- Holds a nylon hand grip on the steel tang of a switch lever, for good.
- Stack, measured from the floor of one recess: nylon to 2.6 mm, steel tang from 2.8 to 5.8 mm, nylon from 6.0 to 8.6 mm, all with 3.4 mm holes in line. The slot leaves the tang nearly 0.2 mm of play on each side.
- Each outer face of the grip has a recess 6.0 mm across and 0.7 mm deep round the hole.
- The slot in the grip takes the sideways push of the hand. The rivet takes a pull of 70 N along the grip.
- The nylon must not crack when the joint is made, and a hand closes over both ends.
- Outdoors in rain.
- Quantity: 100,000 a year.

A solid rivet would need a heavy blow, which could split the nylon. A semi-tubular one only has its thin rim rolled over, so I choose that: a 3.2 mm shank with a 2.2 mm hollow, leaving a 0.5 mm wall to curl.

The hollow ends 7.3 mm from the head's seat. Both shear planes, at 2.8 and 5.8 mm, therefore lie in solid metal, where 70 N over two sections of 8 mm² is about 4 MPa.

Head and rolled rim are both 5.6 mm across, to fit the recesses and spread the clamping on the nylon. The rim ends flush with the grip; the rounded head stands 0.5 mm proud.

C10C is soft enough to be cold-headed and then rolled over. Zinc plating protects it outdoors. It is drawn as set.

The model, in CadQuery:

```python
"""Grip rivet."""

import cadquery as cq

RIVET_D, RIVET_HEAD, RIVET_HOLLOW, RIVET_GRIP = 3.2, 5.6, 2.2, 8.6

r, head, hollow = RIVET_D / 2, RIVET_HEAD / 2, RIVET_HOLLOW / 2
roll = RIVET_GRIP + 0.7

# A semi-tubular rivet, drawn as a half section from the head to the hollow end
result = (
    cq.Workplane("XZ")
    .moveTo(0, -1.2)
    .lineTo(head - 1, -1.2)
    .tangentArcPoint((1, 1))
    .lineTo(head, 0)
    .lineTo(r, 0)
    .lineTo(r, RIVET_GRIP)
    .lineTo(head - 0.2, RIVET_GRIP)
    .tangentArcPoint((0.2, 0.2))
    .lineTo(head, roll - 0.45)
    .tangentArcPoint((-0.45, 0.45))
    .lineTo(hollow + 0.6, roll)
    .tangentArcPoint((-0.6, -0.6))
    .lineTo(hollow, RIVET_GRIP - 0.8)
    .lineTo(0, RIVET_GRIP - 1.3)
    .close()
    .revolve(360, (0, 0, 0), (0, 1, 0))
)
```
